Inside a painting robot's forearm, a slim shaft bends the wrist. Design the gear that drives this shaft at its rear end. Measure rearward from the shaft's shoulder.

- Shaft: 17 mm behind the shoulder. It may be cut for keys.
- Pinion: 22 teeth, module 1.5, 20°, axis 54 mm away, teeth from 1 to 17 mm.
- A separate 30 mm shaft ends 1 mm ahead of the shoulder.
- A fixed plate begins at 19 mm. Its bore is 30 mm, narrowed to 29 mm by a spring washer over the last 0.7 mm before 29 mm.
- At 29 mm lies the shim of the shaft's bearing. The gear must hold the distance from shoulder to shim.
- Torque: 72 N m rated, 144 N m peak, reversing, without looseness on the shaft.
- Greased; 300 a year.

Torque on so thin a shaft is the hard part: 72 / 0.0085 = 8.5 kN at its surface. Two opposite keys of 5 x 28 mm, counted as one and a half, would still bear 123 MPa. So the bore is also made 16.97 mm, a press fit of 0.03 mm, which shares the load and takes out looseness.

Those keys need length. The hub runs the full 29 mm from shoulder to shim, and so sets the bearing's place too. At 28 mm across it turns inside the plate and the spring washer, and keeps 3.2 mm over each keyway.

Fifty teeth suit the 54 mm distance. They are 14 mm wide, from 2 to 16 mm, inside the pinion's width and 3 mm off the plate. The gear is turned, broached and hobbed from 16MnCr5, then case-hardened for the reversing load and ground.

CAD program (build123d, mm):

```python
"""J5 wheel, the gear on the shaft that bends the wrist. The shaft's shoulder lies at z = -218, and rearward is toward -z."""

import math
from typing import NamedTuple
from build123d import *

PRESS = 0.03  # between a shaft and the keyed hub that is pressed on it
LEAD = 0.5  # lead-in chamfer
KEYWAY = {5: (5, 3, 2.3), 6: (6, 3.5, 2.8), 8: (7, 4, 3.3)}  # DIN 6885 width: height, in shaft, in hub
SHIM_T = 1


def unit(angle):
    return math.cos(math.radians(angle)), math.sin(math.radians(angle))


def polar(r, angle):
    return r * unit(angle)[0], r * unit(angle)[1]


def corners(x, y, centre=(0, 0)):
    return [(centre[0] + i * x, centre[1] + j * y) for i, j in ((1, 1), (-1, 1), (-1, -1), (1, -1))]


class Motor(NamedTuple):
    frame: float
    pilot: float
    circle: float
    screw: int
    shaft: float
    reach: float
    key: int
    length: float
    flange: float
    plug: float


J1_MOTOR = Motor(130, 110, 145, 8, 22, 43, 6, 205, 12, 26)
J3_MOTOR = Motor(80, 70, 90, 6, 19, 35, 6, 165, 8, 18)
J1_GEARS, J3_GEARS, WRIST_GEARS = (2, 88, 22), (1.5, 96, 24), (1.5, 50, 22)  # module, wheel, pinion
BACKLASH = 0.06
WRIST_BACKLASH = 0.03
B6806 = (30, 42, 7)
B6003 = (17, 35, 10)
B3902 = (15, 28, 10)  # two rows, 3.4 kN static: it bears a wrist pinion's peak force, and is slim enough to go in past the wheels
DECK_Z = 359
J1_TEETH = (318, 336)
HEAD_DECK = 84
J3_TEETH = (48, 63)
GEARS_FRONT = -172
SLOT = 22
GEARS_REAR = GEARS_FRONT - 3 * SLOT
BEARING_PLATE = (GEARS_REAR - 16, GEARS_REAR - 1)
HUB_END = -195
CUT = Mode.SUBTRACT


def outline(points, inset=0):
    """A sketch through corners (x, y) or (x, y, radius), given anticlockwise; inset moves every side in."""
    spots = [Vector(p[0], p[1]) for p in points]
    ways = [(b - a).normalized() for a, b in zip(spots, spots[1:] + spots[:1])]
    turns = []
    for k, p in enumerate(points):
        a, b = ways[k - 1], ways[k]
        corner = spots[k] + Vector(-a.Y - b.Y, a.X + b.X) * (inset / (1 + a.dot(b)))
        r = max(p[2] - math.copysign(1, a.cross(b).Z) * inset, 1) if len(p) > 2 else 0
        half = math.radians(a.get_angle(b)) / 2
        middle = corner + (b - a).normalized() * (r / math.cos(half) - r) if r else corner
        turns.append((corner - a * r * math.tan(half), middle, corner + b * r * math.tan(half)))
    edges = []
    for (start, middle, end), after in zip(turns, turns[1:] + turns[:1]):
        if (end - start).length > 1e-6:
            edges.append(Edge.make_three_point_arc(start, middle, end))
        if (after[0] - end).length > 1e-6:
            edges.append(Edge.make_line(end, after[0]))
    return Face(Wire(edges))


def oblong(width, height, r=0, centre=(0, 0), inset=0):
    return outline([(*p, r) if r else p for p in corners(width / 2, height / 2, centre)], inset)


def disc(d, centre=(0, 0)):
    return Face(Wire.make_circle(d / 2, Plane((*centre, 0))))


def pad(sketch, z0, z1, at=Plane.XY, mode=Mode.ADD):
    extrude(at.offset(z0) * sketch, amount=z1 - z0, dir=at.z_dir, mode=mode)


def turn(profile, at=Plane.XY, mode=Mode.ADD):
    """A revolve of (radius, z) about the plane's z."""
    section = Face(Wire.make_polygon([at.from_local_coords((r, 0, z)) for r, z in profile]))
    revolve(section, Axis(at.origin, at.z_dir), mode=mode)


def broken(profile, size=LEAD):
    """A turned profile, anticlockwise, with its square outside corners chamfered."""
    out = []
    for a, b, c in zip(profile[-1:] + profile[:-1], profile, profile[1:] + profile[:1]):
        before, after = Vector(b[0] - a[0], b[1] - a[1]), Vector(c[0] - b[0], c[1] - b[1])
        square = abs(before.dot(after)) < 1e-6 and before.cross(after).Z > 0
        if square and b[0] > 0 and min(before.length, after.length) > 2.5 * size:
            out += [(p.X, p.Y) for p in (Vector(*b) - before.normalized() * size, Vector(*b) + after.normalized() * size)]
        else:
            out.append(b)
    return out


def steps(*rows):
    """The corners of a stepped shaft or bore from (diameter, from, to)."""
    return [(d / 2, z) for d, z0, z1 in rows for z in (z0, z1)]


def bush(outside, inside=None):
    """The profile between two runs of steps, both given with z rising."""
    outer = steps(*outside)
    return outer + (steps(*inside)[::-1] if inside else [(0, outer[-1][1]), (0, outer[0][1])])


def keyway(bore, width, z0, z1, count=1):
    to = bore / 2 + KEYWAY[width][2]
    pad(oblong(count * to, width, centre=(to - count * to / 2, 0)), z0, z1, mode=CUT)


def flank(module, teeth, count, backlash):
    """(radius, half angle) along an involute tooth, from root to tip."""
    pitch = module * teeth / 2
    base, root, tip = pitch * unit(20)[0], pitch - 1.25 * module, pitch + module

    def involute(r):
        angle = math.acos(min(base / r, 1))
        return math.tan(angle) - angle

    half, low = (math.pi * module / 2 - backlash) / (2 * pitch) + involute(pitch), max(base, root)
    radii = [root] * (root < base) + [low + (tip - low) * k / (count - 1) for k in range(count)]
    return [(r, math.degrees(half - involute(r))) for r in radii]


def spur_sketch(module, teeth, backlash=BACKLASH):
    side, edges = flank(module, teeth, 3, backlash), []
    for k in range(teeth):
        rise, fall = ([Vector(*polar(r, 360 * k / teeth + way * a)) for r, a in side] for way in (-1, 1))
        for run in (rise, fall):
            edges += [Edge.make_line(a, b) for a, b in zip(run[:-3], run[1:])] + [Edge.make_three_point_arc(*run[-3:])]
        edges += [Edge.make_line(rise[-1], fall[-1]), Edge.make_line(fall[0], rise[0].rotate(Axis.Z, 360 / teeth))]
    return Face(Wire(edges))


CORE_END = BEARING_PLATE[0] - 4
HOLLOW_D = B6806[0]
CORE_TAIL = B6003[0]
PINION_BORE = B3902[0]
WHEELS = [(GEARS_FRONT - 18, GEARS_FRONT + 10), (HUB_END - 18, HUB_END), (CORE_END + B6003[2] + SHIM_T, GEARS_REAR + 20)]  # J4, J6, J5 over their hubs


class Gear(NamedTuple):
    module: float
    teeth: int
    face: tuple  # of the teeth, from and to
    hub: float
    ends: tuple
    bore: float
    key: int
    backlash: float = BACKLASH
    keys: int = 1

    def blank(self, rim=0):
        tip = self.module * (self.teeth + 2) + rim
        rows = [(self.hub, self.ends[0], self.face[0]), (tip, *self.face), (self.hub, self.face[1], self.ends[1])]
        return bush([row for row in rows if row[2] > row[1]], [(self.bore, *self.ends)])


def wrist_wheel(slot, hub, bore, key, keys=1):
    middle = GEARS_FRONT - SLOT * (slot + 0.5)
    return Gear(*WRIST_GEARS[:2], (middle - 7, middle + 7), hub, WHEELS[slot], bore, key, WRIST_BACKLASH, keys)


GEARS = {
    "J1 pinion": Gear(J1_GEARS[0], J1_GEARS[2], (DECK_Z - J1_TEETH[1] - 2, DECK_Z - J1_TEETH[0] + 2), 36, (6, J1_MOTOR.reach), J1_MOTOR.shaft, J1_MOTOR.key),
    "J3 pinion": Gear(J3_GEARS[0], J3_GEARS[2], (HEAD_DECK - J3_TEETH[1] - 2, J3_MOTOR.reach), 30, (6, J3_MOTOR.reach), J3_MOTOR.shaft, J3_MOTOR.key),
    "Wrist pinion": Gear(WRIST_GEARS[0], WRIST_GEARS[2], (3, SLOT - 3), 22.5, (0, SLOT), PINION_BORE, 5, WRIST_BACKLASH, 2),
    "J4 wheel": wrist_wheel(0, 64, 50, 8),
    "J6 wheel": wrist_wheel(1, 37, HOLLOW_D, 5),
    "J5 wheel": wrist_wheel(2, 28, CORE_TAIL - PRESS, 5, 2),
}
name = "J5 wheel"

gear = GEARS[name]
with BuildPart() as piece:
    turn(broken(gear.blank(), 0.3))
    pad(disc(gear.module * (gear.teeth + 4)) - spur_sketch(gear.module, gear.teeth, gear.backlash), *gear.face, mode=CUT)
    keyway(gear.bore, gear.key, *gear.ends, gear.keys)

result = piece.part
```
